- Upright carrier for electronics, fan and pump inside a floor-cleaning robot, about 2 kg in all; it also ties the chassis to a tray above.
- Datum: the floor on the robot's centreline; x left, z up, mm. The front face is the reference for depth.
- Chassis top at z 173, M5 at x ±25, 13 behind the face. Tray underside at z 436, M5 from above at x ±28, 14 ahead of it. The tray's two cable holes run from x ±44 to ±116, 7 to 21 ahead of the face, and must stay open.
- From z 173 to 218 the opening for it is only 85 wide.
- Front: circuit board 220 x 120, centred at z 354, held 10 off the back face's plane by M3 at x 0/±104, z 300/408; its cover, M4 at (±126,294/414); motor driver, M4 at (±67,232/268).
- Back, M4 screws from the front: fan (100/126,242/274), pump (-85,318/362), valve (-112,244/268).
- Jolts, some damp. 2,000 a year.

Equipment sits on both faces and its screws should all go in from the front, so one sheet in the middle carries it all. S235 of 1.9 mm, laser cut and folded, is stiff enough for 2 kg and needs no tool of its own. Zinc plating suits the damp.

Two folds make it a Z: a foot 22 mm to the rear on the chassis, and a flange 24 mm to the front under the tray. Held at top and bottom, it doesn't stand as a cantilever when the robot jolts.

The working area is 270 mm wide. Below z 225 it narrows to 74 mm, which leaves over 5 mm a side in the 85 mm opening. The top flange is 80 mm wide, which keeps it 4 mm clear of the cable hole on each side.

The board stands on six pressed-in standoffs. Cover and driver get clinch nuts, while fan, pump and valve have their own threads and need only 4.5 mm holes. A window of 130 x 76 mm behind the board saves weight.

The part in CadQuery (millimetres):

```python
"""Panel. y runs to the rear from the robot's middle; the panel's front face lies at y = -136."""

import cadquery as cq

WALL = 3
PLATE, SHEET = 3.04, 1.9  # 11 and 14 gauge
BEND_R = {PLATE: 3.2, SHEET: 2}
CLEAR = {3: 3.4, 4: 4.5, 5: 5.5, 6: 6.6, 8: 8.4, 10: 10.5}  # ISO 273 clearance holes
CLINCH = {3: 4.2, 4: 5.4, 5: 6.4, 6: 8.7}
SIDES = (-1, 1)  # right, left


def both(*points):
    """The points of the left side and their twins on the right."""
    return [(s * p[0], *p[1:]) for p in points for s in SIDES]


def grid(us, vs):
    vs = list(vs)
    return [(u, v) for u in us for v in vs]


CHASSIS_Z = 170
CHASSIS_TOP = CHASSIS_Z + PLATE
BODY_Z = 212
BODY_TOP = 441
TRAY_TOP = BODY_TOP - WALL
BRACKET_Y = -168
PANEL_Y, PANEL_X = -136, 135
PANEL_FEET, BRACKET_FEET = both((25, PANEL_Y + 13)), both((28, BRACKET_Y + 18))
BOARD_Z = 354
BOARD_HOLES = grid((-104, 0, 104), (-54, 54))
COVER_SCREWS, DRIVER_Z = grid((-126, 126), (BOARD_Z - 60, BOARD_Z + 60)), 250
DRIVER_SCREWS = grid((-67, 67), (DRIVER_Z - 18, DRIVER_Z + 18))
FAN_AT = (88, -70)
FAN_Z = (232, 330)
FAN_SCREWS = grid((FAN_AT[0] + 12, FAN_AT[0] + 38), (FAN_Z[0] + 10, FAN_Z[0] + 42))
PUMP_AT, VALVE_AT = (-85, 340), (-112, 256)  # on the back of the panel
PUMP_SCREWS, VALVE_SCREWS = ([(x, z + s * pitch) for s in SIDES] for (x, z), pitch in ((PUMP_AT, 22), (VALVE_AT, 12)))
FRAME_TOP = TRAY_TOP - SHEET


def at_y(y):
    """Sketch axes x and z; the normal points to the front."""
    return cq.Workplane("XZ", origin=(0, y, 0))


def at_z(z):
    return cq.Workplane("XY", origin=(0, 0, z))


def edges_at(*points):
    """Selects the edges along x whose middles lie at the points (y, z)."""
    first, second = (cq.selectors.NearestToPointSelector((0, y, z)) for y, z in points)
    return first + second


def pierce(body, plane, t, *sets):
    """Holes through sheet: (points, diameter) each. A hole at a thread's major diameter is tapped."""
    for points, d in sets:
        body = body.copyWorkplane(plane).pushPoints(points).circle(d / 2).cutBlind(t)
    return body


def windows(points, width, height, r):
    """Cutters with corner radius r about the points (x, z)."""
    return at_y(0).pushPoints(points).rect(width, height).extrude(200).edges("|Y").fillet(r)


STANDOFFS = [(x, BOARD_Z + y) for x, y in BOARD_HOLES]

BACK_Y = PANEL_Y + SHEET
panel = (
    cq.Workplane("YZ", origin=(-PANEL_X, 0, 0))
    .polyline([
        (PANEL_Y - 24, FRAME_TOP - SHEET),
        (PANEL_Y, FRAME_TOP - SHEET),
        (PANEL_Y, CHASSIS_TOP),
        (PANEL_Y + 22, CHASSIS_TOP),
        (PANEL_Y + 22, CHASSIS_TOP + SHEET),
        (BACK_Y, CHASSIS_TOP + SHEET),
        (BACK_Y, FRAME_TOP),
        (PANEL_Y - 24, FRAME_TOP),
    ])
    .close()
    .extrude(2 * PANEL_X)
    .edges(edges_at((PANEL_Y, FRAME_TOP - SHEET), (BACK_Y, CHASSIS_TOP + SHEET)))
    .fillet(BEND_R[SHEET])
    .edges(edges_at((BACK_Y, FRAME_TOP), (PANEL_Y, CHASSIS_TOP)))
    .fillet(BEND_R[SHEET] + SHEET)
)

panel = (
    panel
    .cut(windows(both((137, BODY_Z - 87)), 200, 200, 5))
    .cut(windows(both((140, FRAME_TOP + 90)), 200, 200, 3))
    .cut(windows([(15, BOARD_Z)], 130, 76, 12))
)

panel = pierce(panel, at_y(PANEL_Y), -SHEET, (STANDOFFS, CLINCH[3]), (COVER_SCREWS + DRIVER_SCREWS, CLINCH[4]),
               (FAN_SCREWS + PUMP_SCREWS + VALVE_SCREWS, CLEAR[4]))
panel = pierce(panel, at_z(CHASSIS_TOP), SHEET, (PANEL_FEET, CLEAR[5]))
panel = pierce(panel, at_z(FRAME_TOP), -SHEET, (BRACKET_FEET, CLINCH[5]))

result = panel
```
